- Job: carry sleeves up the inside of a vibratory feeder bowl, in single file, and out to a linear track.
- Parts: 19 mm diameter, 16 mm high, up to 17 mm with a proud liner; 26 g, oiled.
- Datum: bowl axis and top face of the bowl floor.
- Bowl wall: inside radius 212.5 mm. The climb is clockwise seen from above and starts flush with the floor, in a notch through the floor's edge that reaches 26 mm in from the wall and 22° along it. For the outlet the wall is open from 92 mm above the floor upward, from 2° before the point nearest the linear track's centre line to 32° past it.
- Linear track: its centre line runs 199.8 mm from the axis. It begins 182 mm past the point nearest the axis, 101.8 mm above the floor. Parts must not have to step up onto it.
- Outlet: a 2 mm gusset, welded under it from 68 to 176 mm past that same point, props it from the bowl wall. Two guide walls are welded on top.
- Motion: bowl ±0.15° about its axis, track ±0.5 mm along its length, both at 50 Hz.
- Two parts standing on each other must be able to travel until a wiper near the outlet removes the upper one.
- Ten a year.

A track cut from sheet would need several ring segments and joints that catch parts. One 25 × 2 mm stainless flat bar, wound on edge, gives a smooth run without tooling that ten a year couldn't repay.

The 25 mm width carries one row. A second part beside the first would have its centre 28.5 mm from the wall, so it falls back. The 37 mm pitch leaves 35 mm between turns, enough for two stacked parts at 34 mm. It climbs at only 1.7°.

After 2.8 turns the top is 103.6 mm above the floor, so parts step 1.8 mm down onto the track. The last 180 mm is straight and level, on the track's centre line. That leaves a 2 mm gap, where the two vibrations together close about 1 mm. The bar's outer edge stays 0.2 mm off the wall, for welding. Without its gusset the straight end, 180 mm long and 2 mm thick, would swing up and down at about 50 Hz of its own accord, right on the drive, so the gusset must be welded on before the bowl runs.

The part in CadQuery (millimetres):

```python
"""Bowl spiral. A flat bar wound on edge, from the +x axis; its straight end is the outlet.
z = 0 is the middle of the bar's thickness at its start, 1 mm under the top face of the bowl floor."""

import math

import cadquery as cq

BOWL_R = 212.5
SPIRAL, SPIRAL_PITCH, SPIRAL_TURNS, TONGUE = (25, 2), 37, 2.8, 180
SPIRAL_R = BOWL_R - SPIRAL[0] / 2 - 0.2

coil = cq.Wire.makeHelix(SPIRAL_PITCH, SPIRAL_PITCH * SPIRAL_TURNS, SPIRAL_R, lefthand=True)
start = cq.Plane(origin=coil.positionAt(0), xDir=(1, 0, 0), normal=coil.tangentAt(0))
spiral = cq.Workplane(start).rect(*SPIRAL).sweep(coil, isFrenet=True)

end_face = spiral.faces(cq.selectors.NearestToPointSelector(coil.positionAt(1).toTuple())).val()
end_angle = math.radians(-360 * SPIRAL_TURNS)
outlet = cq.Vector(math.sin(end_angle), -math.cos(end_angle), 0)
tongue = cq.Solid.extrudeLinear(end_face, outlet * TONGUE)

result = spiral.union(cq.Workplane(obj=tongue))
```
